Design the outer body for the male end of a 16 A cord. It shrouds the pins, gives the hand its hold and anchors the cord. Measure y from the centre of the shoulder, positive toward the cord.

The shroud takes an outlet's nose. Its recess must be at least 29 x 21 mm, at most 1 mm over, and 19 mm deep, with its floor at y = -5. The longest pin ends at y = -21.5.

Inside sits a hard carrier, 24 x 17.5 mm at y = 13, tapering 0.5° a side to y = -3.5, with slotted mouths that reach the floor. Its three round bores are open behind the pins' 6.5 mm flanges, and your material must back those flanges against 20 N each. Two arms run back to y = 26. A PVC-sheathed cord, 7.8 mm across, starts at y = 28.

Loads: 60 N on the cord, 60 N from a gloved hand, repeated bending. The end must fit in 40 x 30 mm and 80 mm of length. Yearly need: 200,000.

PVC moulded round the carrier, pins and cord does three jobs in one shot. It fills the bores behind the flanges, fuses to the PVC sheath and forms the shroud. Each flange has about 26 mm² of back round its barrel, so 20 N is 0.8 MPa.

The recess is 29.3 x 21.3 mm at the floor and 29.63 x 21.63 mm at the mouth. The extra 0.3 mm allows for scatter in the PVC's shrinkage, since the lower limit is firm; the mould's core is cut larger for the shrinkage itself. With 34 x 25.5 mm outside, the shroud's wall is about 2 mm. It reaches y = -24, 2.5 mm past the longest pin, so the outlet's nose is guided before metal meets.

The grip narrows to 19 x 16 mm and rises to a 23 x 21.5 mm collar for the fingers. The guard runs to y = 48, with three rows of slots in alternating directions for bending. Overall length is 72 mm. The mould parts through the cord's axis, so the sides lean 2° from there.

The model, in CadQuery:

```python
"""Plug body."""

import math
import cadquery as cq

POLE_PITCH, EARTH_OFFSET = 13, 8
RECESS_W, RECESS_H, RECESS_R, RECESS_L = 29, 21, 2.2, 19
RECESS_OVER = 0.3  # the standard gives the least recess; the soft shroud is aimed this much over it
BLADE_W, EARTH_W, BLADE_T = 5, 6, 2  # line and neutral are narrower than the earth
POLES = [(-POLE_PITCH / 2, EARTH_OFFSET / 2), (POLE_PITCH / 2, EARTH_OFFSET / 2), (0, -EARTH_OFFSET / 2)]  # x, z; earth last
DRAFT, GRIP_DRAFT = 0.5, 2
SHROUD_W, SHROUD_H, SHROUD_R, SHROUD_L, SHROUD_STEP = 34, 25.5, 4.5, 24, 0.6
FLOOR_Y = RECESS_L - SHROUD_L
GRIP = [(0, 32.5, 24, 4), (4, 32.5, 24, 4), (10, 30, 22, 4), (15, 25.5, 19, 4), (20, 19.5, 16, 3.5)]
COLLAR = [GRIP[-1], (21.5, 19, 16, 3.5), (23, 20.5, 18, 3.5), (24.5, 22.5, 20.5, 3.5), (26, 23, 21.5, 3.5), (27, 22, 20.5, 3.5)]
COLLAR_BACK = [COLLAR[-1], (29.5, 12, 10, 3.5)]
GUARD_Y, GUARD_END, GUARD_D, GUARD_TIP_D, GUARD_R = COLLAR[-1][0], 48, 15.5, 13.5, 1
GUARD_SLOT_Y, GUARD_SLOT_PITCH, GUARD_SLOT_W, GUARD_WEB = 35.5, 4.5, 1.8, 3.5
SKIN = 1.5  # PVC over the front of the carrier
PLUG_PIN = (1.2, 5.3, 1.2)
WIRE_D = 1.3  # 1.5 mm2 of strands as the crimp squeezes them, drawn as one rod
CRIMP_Y, CRIMP_END = 3, 7
SHOULDER_Y, FLANGE_END, FLANGE_D = -1.5, 1, 6.5
BARREL_D, CRIMP_AF = 3, 2.6  # crimped to a hexagon
MOUTH_RIM = 1
CASE_W, CASE_H, CASE_R, CASE_END = 24, 17.5, 3, 13
HOLLOW, HOLLOW_X, MIDDLE_HOLLOW = (3.8, 5.2, 1), 8.1, (2.6, 5.2, 1)  # the PVC fills these and keys itself
ARM_X, ARM_Z, ARM_T, ARM_END, ARM_W = 4.5, -0.4, 1.8, 26, (5.5, 2)
PRESS_FIT, BLADE_PLAY = 0.06, 0.04  # the blades' round flanges are pressed in
GATE, GATE_STUB = (1, 2), 0.1  # edge gate of the case
CORD_D = 7.8
CORE_D = 2.9
LAY_R = 1.7
LAY_ANGLES = (150, 30, 270)
STRIPPED_Y = 7.5
SHEATH_Y = 28
BUNDLE_D, BUNDLE_L = 4.8, 2.5  # no melt gets between the gathered cores


def across(y, x=0, z=0):
    """The workplane square to an end's axis at y; it faces the front."""
    return cq.Workplane("XZ", origin=(x, y, z))


def drafted(length, angle=DRAFT):
    return length * math.tan(math.radians(angle))


def rod(d, y0, y1, x=0, z=0):
    return across(y1, x, z).circle(d / 2).extrude(y1 - y0)


def section(y, w, h, r):
    """A rounded rectangle whose sides lean in from the parting line."""
    top = w / 2 - drafted(h / 2, GRIP_DRAFT)
    points = [(w / 2, 0), (top, h / 2), (-top, h / 2), (-w / 2, 0), (-top, -h / 2), (top, -h / 2), (w / 2, 0)]
    outline = cq.Sketch().polygon(points).vertices(">Y or <Y").fillet(r)
    return outline.reset().faces().val().outerWire().moved(across(y).plane.location)


def lofted(rows, ruled=False):
    return cq.Workplane(obj=cq.Solid.makeLoft([section(*row) for row in rows], ruled))


def block(y0, y1, w, h, r):
    """A rounded rectangle at y0 whose sides lean in by the draft on the way to y1."""
    lean = drafted(abs(y1 - y0))
    start = cq.Sketch().rect(w, h).vertices().fillet(r)
    end = cq.Sketch().rect(w - 2 * lean, h - 2 * lean).vertices().fillet(r - lean)
    return across(y0).placeSketch(start, end.moved(cq.Location((0, 0, y0 - y1)))).loft()


def guard_slot(x, y, z, w):
    """A slot of the cord guard that widens upwards from z."""
    depth = GUARD_D / 2
    flare = 2 * drafted(depth, GRIP_DRAFT / 2)
    return (
        cq.Workplane("XY", origin=(x, y, z))
        .rect(w, GUARD_SLOT_W)
        .workplane(offset=depth)
        .rect(w + flare, GUARD_SLOT_W + flare)
        .loft()
    )


def grip():
    """Grip, finger collar and slotted cord guard."""
    guard = cq.Workplane(
        obj=cq.Solid.makeCone(
            GUARD_D / 2, GUARD_TIP_D / 2, GUARD_END - GUARD_Y, pnt=cq.Vector(0, GUARD_Y, 0), dir=cq.Vector(0, 1, 0)
        )
    )
    guard = guard.edges(">Y").fillet(GUARD_R)
    part = lofted(GRIP).union(lofted(COLLAR)).union(lofted(COLLAR_BACK)).union(guard)

    middle_x = (GUARD_D + GUARD_WEB) / 2
    slots = [
        guard_slot(0, GUARD_SLOT_Y, GUARD_WEB / 2, 2 * GUARD_D),
        guard_slot(0, GUARD_SLOT_Y + 2 * GUARD_SLOT_PITCH, GUARD_WEB / 2, 2 * GUARD_D),
        guard_slot(-middle_x, GUARD_SLOT_Y + GUARD_SLOT_PITCH, 0, GUARD_D),
        guard_slot(middle_x, GUARD_SLOT_Y + GUARD_SLOT_PITCH, 0, GUARD_D),
    ]
    for slot in slots:
        part = part.cut(slot).cut(slot.mirror("XY"))
    return part


def shroud():
    outside = (SHROUD_W, SHROUD_H, SHROUD_R)
    return lofted([(-SHROUD_L, *outside), (-SHROUD_STEP, *outside), GRIP[0]], ruled=True)


def recess():
    lean = drafted(RECESS_L)
    return block(
        -SHROUD_L,
        FLOOR_Y,
        RECESS_W + RECESS_OVER + 2 * lean,
        RECESS_H + RECESS_OVER + 2 * lean,
        RECESS_R + lean,
    )


def arm():
    """It reaches back beside the cores, stiffens the grip and thins its PVC."""
    (root, tip), length = ARM_W, ARM_END - CASE_END
    lean = drafted(length)
    return (
        across(CASE_END, ARM_X + root / 2, ARM_Z)
        .rect(root, ARM_T)
        .workplane(offset=-length)
        .center(lean + (tip - root) / 2, 0)
        .rect(tip, ARM_T - 2 * lean)
        .loft()
    )


def sleeve(x, z):
    """It grips a blade's flange, and is long enough to hold a stray strand."""
    r, length = (FLANGE_D - PRESS_FIT) / 2, CASE_END - SHOULDER_Y
    return cq.Workplane(
        obj=cq.Solid.makeCone(
            r, r + drafted(length), length, pnt=cq.Vector(x, SHOULDER_Y, z), dir=cq.Vector(0, 1, 0)
        )
    )


def make_blade_carrier():
    """The block that holds the blades: drafted and cored, with three mouths that reach the face."""
    front = FLOOR_Y + SKIN
    carrier = block(CASE_END, front, CASE_W, CASE_H, CASE_R)
    # passages for the PVC, beside the earth pole and between the other two
    for x in (-HOLLOW_X, HOLLOW_X):
        carrier = carrier.cut(block(CASE_END, front, *HOLLOW).translate((x, 0, -EARTH_OFFSET / 2)))
    carrier = carrier.cut(block(front, CASE_END, *MIDDLE_HOLLOW).translate((0, 0, EARTH_OFFSET / 2)))
    for (x, z), w in zip(POLES, (BLADE_W, BLADE_W, EARTH_W)):
        rim = BLADE_PLAY + 2 * MOUTH_RIM
        carrier = carrier.union(across(front, x, z).rect(w + rim, BLADE_T + rim).extrude(SKIN))
    carrier = carrier.union(arm()).union(arm().mirror("YZ"))
    for x, z in POLES:
        carrier = carrier.cut(sleeve(x, z))
    return carrier


def make_blade_end(x, z):
    """Flange, barrel, crimp and stripped wire, behind a blade's shoulder."""
    crimp = (
        across(CRIMP_END, x, z)
        .polygon(6, CRIMP_AF / math.cos(math.radians(30)))
        .extrude(CRIMP_END - CRIMP_Y)
    )
    return (
        rod(FLANGE_D, SHOULDER_Y, FLANGE_END, x, z)
        .union(rod(BARREL_D, FLANGE_END, CRIMP_Y, x, z))
        .union(crimp)
        .union(rod(WIRE_D, CRIMP_Y, STRIPPED_Y, x, z))
    )


def core(x, z, angle):
    """A core's way from its crimp into the sheath, in two tangent arcs."""
    u, v = LAY_R * math.cos(math.radians(angle)), LAY_R * math.sin(math.radians(angle))
    start, end = cq.Vector(x, STRIPPED_Y, z), cq.Vector(u, SHEATH_Y, v)
    middle = (start + end) * 0.5
    first = cq.Edge.makeTangentArc(start, cq.Vector(0, 1, 0), middle)
    second = cq.Edge.makeTangentArc(middle, first.tangentAt(1), end)
    path = cq.Wire.assembleEdges([first, second])
    return across(STRIPPED_Y, x, z).circle(CORE_D / 2).sweep(path, transition="transformed")


body = grip().union(shroud()).cut(recess()).cut(make_blade_carrier())

# what is left of the gate on top of the case
body = body.cut(
    cq.Workplane("XY", origin=(0, CASE_END - GATE[0] / 2, CASE_H / 2)).box(GATE[1], GATE[0], 2 * GATE_STUB)
)

# the melt buries the crimps, the three cores and the sheath
for (x, z), angle in zip(POLES, LAY_ANGLES):
    body = body.cut(make_blade_end(x, z)).cut(core(x, z, angle))
body = body.cut(rod(BUNDLE_D, SHEATH_Y - BUNDLE_L, SHEATH_Y)).cut(rod(CORD_D, SHEATH_Y, GUARD_END))

pin_d, pin_z, pin_depth = PLUG_PIN
body = body.cut(rod(pin_d, FLOOR_Y, FLOOR_Y + pin_depth, z=pin_z))

result = body
```
